The tail of a pool robot needs a cover that takes bumps when it reverses into a wall at 0.2 m/s. Flooded, the robot weighs 46 kg.

From the robot's centre on the floor (x sideways, y rearward, z up, in mm):

- The shell and side panels end 0.5 mm short of a line in (y, z): (276, 335), (275, 279), (263, 262), (259, 205). The cover starts on that line and continues their surface flush. Between x = ±84 a grip takes the shell's place; it ends at y = 275, with its flat top at z = 338. On the line, the cover's surface is about 335 high in the middle and rounds through (x, z) = (272, 330) and (287, 322) to (294, 303).
- The chassis offers an upright lip with its rear face at y = 272. It has 5.4 mm holes at x = ±130 and ±215, z = 268, reachable from the front.
- Stay within y = 325.
- The space behind it floods; air must escape near the top.
- Chlorine, sun.
- 2,000 a year.

PP bends under a knock and returns, and chlorinated water does not harm it. Sun makes plain PP brittle, so the grade must be UV-stabilised: black, with about 2% of carbon black. Injection moulding gives the double-curved skin with its bosses in one piece. The wall is 3.4 mm thick.

The skin bulges to about y = 308, so some 36 mm lies between its outside and the chassis lip. Its surfaces taper so that the mould can leave rearward. The taper of the sides is nil at y = 275, on the seam with the shell, and widens them in front of that. If it started at y = 220, the sides would stand 1.0 to 1.3 mm inside the shell and panels at the seam; this way they are flush with the shell, and the step to the flat of the panels is less than 0.4 mm. The panels run on down to z = 208. A cover that rounded off to its underside from z = 230 would stand some 6 mm inside them at z = 215, so the lower corners are filled out and follow the panels' rounded lower edge to within 1 mm.

Four bosses run from the lip to the inside of the skin, one at each hole. Thread-forming screws enter them from the front, so no screw shows or scrapes a wall. A wall meets the skin some 26 mm above the bosses, where it stands 4 mm further out than at their height, so the skin bends first and passes the bump on through the bosses to the chassis.

Sixteen slots of 13 × 3 mm sit in three rows between z = 311 and 325, close under the top, where air would collect. They run in the direction in which the mould opens.

The model, in build123d:

```python
"""Rear bumper."""

import math
from bisect import bisect
from functools import cache
from build123d import *

WALL = 3.4
DRAFT = 0.75
X, Y, Z = Vector(1, 0, 0), Vector(0, 1, 0), Vector(0, 0, 1)
SIDES = (-1, 1)
PILOT = {2.9: 2.3, 3.5: 2.8, 4.2: 3.3, 4.8: 3.8}  # core holes for thread-forming screws
HALF_WIDTH, CREST_X, SHOULDER_RISE, WAIST_Z = 296, 216, 62, 220
TAPER_Y = 275  # where the taper of the sides is nil: on the seam with the shell
SKIN = [
    (-150, 141, -150, 141, -150, 153, 110), (-200, 143, -200, 143, -200, 155, 110), (-250, 145, -250, 145, -238, 157, 110),
    (-290, 147, -290, 147, -262, 159, 110), (-306, 152, -306, 152, -271, 165, 110), (-309, 172, -309, 172, -274, 178, 110),
    (-308, 197, -308, 197, -273, 195, 110), (-301, 219, -305, 222, -268, 212, 110), (-279, 243, -294, 252, -258, 230, 112),
    (-256, 271, -273, 283, -240, 250, 116), (-230, 293, -238, 309, -210, 268, 124), (-190, 312, -194, 327, -172, 281, 133),
    (-135, 326, -138, 339, -125, 290, 140), (-65, 333, -65, 345, -60, 295, 145), (20, 337, 20, 347, 20, 297, 146),
    (110, 339, 110, 346, 105, 299, 144), (190, 339, 190, 343, 185, 301, 140), (250, 338, 250, 340, 240, 303, 136),
    (288, 336, 288, 337, 270, 304, 134), (304, 326, 304, 326, 280, 298, 134), (310, 300, 310, 300, 284, 286, 134),
    (307, 268, 307, 268, 281, 268, 134), (290, 234, 290, 234, 275, 238, 134), (262, 203, 262, 203, 255, 207, 134),  # lower corners filled out to meet the panels
    (235, 178, 235, 178, 220, 190, 134), (208, 153, 208, 153, 195, 165, 134)]
HUMP = [(-290, 0, 84, 0, 0, 110), (-228, 0, 88, 0, 0, 110), (-208, 5, 92, 3, 0, 110), (-170, 14, 98, 7, 0, 115),
        (-113, 22, 106, 9, 4, 115), (-50, 26, 110, 15, 12, 100), (20, 25, 110, 20, 24, 70), (80, 20, 106, 29, 30, 52),
        (120, 11, 98, 25, 34, 44), (156, 3, 88, 16, 30, 40), (186, 0, 84, 0, 28, 40), (290, 0, 84, 0, 28, 40)]
TERRACE_FLANK = 40
TAIL_EDGE = [(277, 370, 0), (275, 279, 0), (263, 262, 12), (259, 205, 0), (258, 150, 0)]
TAIL_VENTS, TAIL_VENT_SIZE, TAIL_VENT_PITCH = [(325, 5), (318, 6), (311, 5)], (13, 3), 21  # z and count of each row
DECK_Y = (-279, 272)
TAIL_SCREWS = [(130, 268), (215, 268)]


def slope(angle):
    return math.tan(math.radians(angle))


def across(x, way=1):
    """A plane across the robot at x, on which sketches are drawn in (y, z)."""
    return Plane((x, 0, 0), Y, X * way)


def peg(d, length, at=(0, 0, 0), way=Z, draft=DRAFT):
    """A round pin of diameter d at its root, which narrows by the draft."""
    plane = Plane(Vector(at), z_dir=way)
    return Solid.make_cone(d / 2, d / 2 - length * slope(draft), length, plane) if draft else Solid.make_cylinder(d / 2, length, plane)


def pilot(screw, depth, mouth, way=Z):
    """The cored hole for a thread-forming screw."""
    return peg(PILOT[screw] + 0.1, depth, mouth, way, 0.55)


def contour(corners, inset=0.0, z=0.0):
    """A closed outline through corners (u, v) or (u, v, radius), moved inward by inset."""
    points = [Vector(c[0], c[1], z) for c in corners]
    hand = math.copysign(1, sum(a.cross(b).Z for a, b in zip(points, points[1:] + points[:1])))
    arcs = []
    for k, corner in enumerate(corners):
        before, after = (points[k] - points[k - 1]).normalized(), (points[(k + 1) % len(points)] - points[k]).normalized()
        tip = points[k] + (Z.cross(before) + Z.cross(after)) * (hand * inset / (1 + before.dot(after)))
        turn = math.atan2(before.cross(after).Z, before.dot(after))
        radius = max(corner[2] - inset * hand * math.copysign(1, turn), 0.3) if corner[2:] and corner[2] else 0
        leg = radius * math.tan(abs(turn) / 2)
        middle = tip + (after - before).normalized() * radius * (1 / math.cos(turn / 2) - 1) if radius else None
        arcs.append((tip - before * leg, middle, tip + after * leg))
    edges = []
    for (start, middle, end), following in zip(arcs, arcs[1:] + arcs[:1]):
        if middle is not None:
            edges.append(Edge.make_three_point_arc(start, middle, end))
        if (following[0] - end).length > 1e-6:
            edges.append(Edge.make_line(end, following[0]))
    return Wire(edges)


def drafted(corners, start, end, draft=DRAFT, inset=0.0, on=Plane.XY):
    """An outline carried from one level of a plane to another, narrowing by the draft."""
    if not draft:
        return Solid.extrude(Face(contour(corners, inset, start)), Z * (end - start)).transform_shape(on.reverse_transform)
    ends = [contour(corners, inset, start), contour(corners, inset + abs(end - start) * slope(draft), end)]
    return Solid.make_loft(ends, ruled=True).transform_shape(on.reverse_transform)


def ease(t):
    t = min(max(t, 0), 1)
    return t * t * (3 - 2 * t)


def station(t):
    """The skin's row at t, on the cubic B-spline that the rows steer."""
    k = min(max(int(t), 1), len(SKIN) - 3)
    f = t - k
    weights = ((1 - f) ** 3, 3 * f ** 3 - 6 * f * f + 4, -3 * f ** 3 + 3 * f * f + 3 * f + 1, f ** 3)
    return [sum(w * row[i] for w, row in zip(weights, SKIN[k - 1:k + 3])) / 6 for i in range(7)]


def hump_row(y):
    """The hump's row at y, on curves that never overshoot the rows."""
    k = min(max(bisect([row[0] for row in HUMP], y) - 1, 0), len(HUMP) - 2)
    a, b = HUMP[k], HUMP[k + 1]
    span, t = b[0] - a[0], (y - a[0]) / (b[0] - a[0])

    def rate(j, i):
        if j in (0, len(HUMP) - 1):
            return 0
        p, q = ((HUMP[n + 1][i] - HUMP[n][i]) / (HUMP[n + 1][0] - HUMP[n][0]) for n in (j - 1, j))
        return 2 * p * q / (p + q) if p * q > 0 else 0

    return [a[i] + (b[i] - a[i]) * ease(t) + span * t * (1 - t) * ((1 - t) * rate(k, i) - t * rate(k + 1, i)) for i in range(1, 6)]


def skin_point(s, t, nose=0, humped=False):
    """s runs across: x as far as the crest, then 100 more round the edge. nose: -1 or 1 tapers that end for a bumper's draft."""
    vy, vz, sy, sz, cy, cz, foot = station(t)
    f = max(abs(s) - CREST_X, 0) / 100
    x = min(abs(s), CREST_X) + (HALF_WIDTH - CREST_X) * (1.25 * f * (1 - f) ** 3 + 5.4 * f * f * (1 - f) ** 2 + 4 * f ** 3 * (1 - f) + f ** 4)
    down, rise = 1.6 * f ** 3 * (1 - f) + f ** 4, ease((x - foot) / SHOULDER_RISE)
    y, z = (v + (top - v) * rise + (side - top) * down for v, top, side in ((vy, sy, cy), (vz, sz, cz)))
    lean = 1 - ((z - WAIST_Z) * slope(1.2) + (nose * y - TAPER_Y) * slope(1) * abs(nose)) / HALF_WIDTH
    if humped:
        terrace, edge, crown, top, flank = hump_row(y)
        z += terrace * ease((edge + TERRACE_FLANK - x) / TERRACE_FLANK) + crown * ease((top + flank - x) / flank)
    return Vector(math.copysign(x * lean, s), y, z)


def under_skin(s, t, depth, **how):
    step = 1e-4
    along, over = skin_point(s, t + step, **how) - skin_point(s, t - step, **how), skin_point(s + step, t, **how) - skin_point(s - step, t, **how)
    return skin_point(s, t, **how) - over.cross(along).normalized() * depth


@cache
def skin(depth=0.0, nose=0):
    """The body, that far under its surface: all of it, or with nose = -1 or 1 only that end."""
    first, last = {0: (1, 23), -1: (1, 13), 1: (14, 24)}[nose]
    steps = [first + k / 2 for k in range(2 * (last - first) + 1)]
    half = [*range(0, CREST_X, 12), *range(CREST_X, CREST_X + 101, 10)]
    sections = []
    for s in [-s for s in half[:0:-1]] + half:
        points = [under_skin(s, t, depth, nose=nose) for t in steps]
        sections.append(Wire([Edge.make_spline(points, parameters=steps), Edge.make_line(points[-1], points[0])]))
    return Solid.make_loft(sections)


FRONT = Plane((0, 0, 0), X, -Y)  # sketches in (x, z), carried toward the nose


def right_through(corners, inset=0.0):
    return drafted(corners, -330, 330, 0, inset, across(0))


def tail_room(grow=0.0):
    return right_through([*TAIL_EDGE, (340, 150), (340, 370)], -grow)


def bumper_boss(x, z, face, way, depth):
    return peg(9.6, 50, (x, face, z), Y * way, -DRAFT).cut(pilot(4.8, depth, (x, face, z), Y * way))


with BuildPart() as inside:
    add(skin(WALL, 1))
    add([bumper_boss(side * x, z, DECK_Y[1], 1, 28) for x, z in TAIL_SCREWS for side in SIDES], mode=Mode.SUBTRACT)
with BuildPart() as bumper:
    add(skin(0, 1))
    add(tail_room(), mode=Mode.INTERSECT)
    add(inside.part, mode=Mode.SUBTRACT)
    with BuildSketch(FRONT.offset(-DECK_Y[1])):
        for z, count in TAIL_VENTS:
            with Locations((0, z)), GridLocations(TAIL_VENT_PITCH, 0, count, 1):
                SlotOverall(*TAIL_VENT_SIZE)
    extrude(amount=-50, mode=Mode.SUBTRACT)

result = bumper.part
```
